- Joins the air hose of a rehabilitation glove to its tabletop unit. A user with one good hand plugs it in and out.
- Hose: silicone, 4 mm bore, 8 mm outside.
- Datum: the socket's mouth; depths run inward. The bore is 9.2 mm to a depth of 4.7, then narrows to 8.2 mm by 5.8 and ends at 10.9.
- Two opposite slots, at least 2.7 mm wide, run in from the mouth and turn 30° to seats 2.4 mm wide, centred 3.3 mm deep. They are open outward to a radius of 6.2 mm.
- The unit's outer wall stands 2.4 mm outside the mouth, with an 11.6 mm hole.
- Seal: a 5 x 2 mm O-ring, centred 7.5 mm deep.
- Air: up to 130 kPa, and 40 kPa of vacuum.
- Yearly need: 20,000.

Air on the 8.2 mm bore pushes the plug out with 0.13 MPa x 53 mm² = 7 N. Two lugs, 2 mm thick and reaching 5.4 mm from the axis, drop into the slots and hold it after a 30° turn. Acetal slides well in the slots and is stiff enough for a thin nose.

The nose is 7.8 mm across and 13 mm long, and ends 0.4 mm short of the socket's floor. Its groove has a 5 mm floor, which leaves 1.6 mm for the 2 mm cord, a squeeze of a fifth. The ring measures 9 mm over its outside and passes the 9.2 mm mouth, so the slots' edges don't cut it.

The hose sits on a 13 mm barb with three 5 mm crests. Between barb and nose is a grip 10 mm across and 14 mm long, with four grooves for the fingers. The bore is moulded from both ends; at its narrowest it is 2.0 mm.

The model, in CadQuery:

```python
"""Hose plug. Along +X: barb, ribbed grip, and the nose with its two lugs and its seal groove.
x = 0 is the shoulder between grip and nose, 2.5 outside the socket's mouth: a depth in the socket is x - 2.5."""

import cadquery as cq

PORT_D = 2.2
BARB_R, BARB_CREST, BARB_TIP, BARB_PITCH = 2.2, 2.5, 1.9, 3  # for tube of 4 bore
PLUG_BODY_R, PLUG_BODY, PLUG_NOSE_R, PLUG_NOSE, PLUG_BARB = 5, 14, 3.9, 13, 13
SEAL_BORE = 5
SEAL_AT = 10
SEAL_GROOVE = 2.7
LUG_R = 1
LUG_REACH = 5.4
LUG_AT = 5.8
SEAL_GROOVE_R = SEAL_BORE / 2


def turned(corners):
    """A round body from its half section: (x, radius) about X."""
    return cq.Workplane("XY").polyline(corners).close().revolve(360, (0, 0, 0), (1, 0, 0))


def plug_bores():
    """From the nose and from the barb."""
    meet = 2 - PLUG_BODY
    return turned([(-PLUG_BODY - PLUG_BARB, 0), (-PLUG_BODY - PLUG_BARB, PORT_D / 2), (meet, PORT_D / 2 - 0.1),
                   (meet, 1.3), (PLUG_NOSE, 1.55), (PLUG_NOSE, 0)])


tip = -PLUG_BODY - PLUG_BARB
teeth = [(tip + k * BARB_PITCH, r) for k in (1, 2, 3) for r in (BARB_CREST, BARB_R)]
grooves = [p for k in range(4) for x in [2 + 2.8 * k - PLUG_BODY] for p in ((x, PLUG_BODY_R), (x + 0.1, PLUG_BODY_R - 0.7), (x + 1.1, PLUG_BODY_R - 0.7), (x + 1.2, PLUG_BODY_R))]
near, far = SEAL_AT - SEAL_GROOVE / 2, SEAL_AT + SEAL_GROOVE / 2

plug = turned([(tip, 0), (tip, BARB_TIP), *teeth, (-PLUG_BODY, BARB_R),
               (-PLUG_BODY, PLUG_BODY_R - 0.5), (0.5 - PLUG_BODY, PLUG_BODY_R), *grooves, (0, PLUG_BODY_R), (0, PLUG_NOSE_R),
               (near - 0.05, PLUG_NOSE_R), (near, SEAL_GROOVE_R), (far, SEAL_GROOVE_R), (far + 0.05, PLUG_NOSE_R),
               (PLUG_NOSE - 0.6, PLUG_NOSE_R), (PLUG_NOSE, PLUG_NOSE_R - 0.6), (PLUG_NOSE, 0)])
lugs = cq.Workplane("XY").center(LUG_AT, 0).circle(LUG_R).extrude(LUG_REACH, both=True)

result = plug.union(lugs).cut(plug_bores())
```
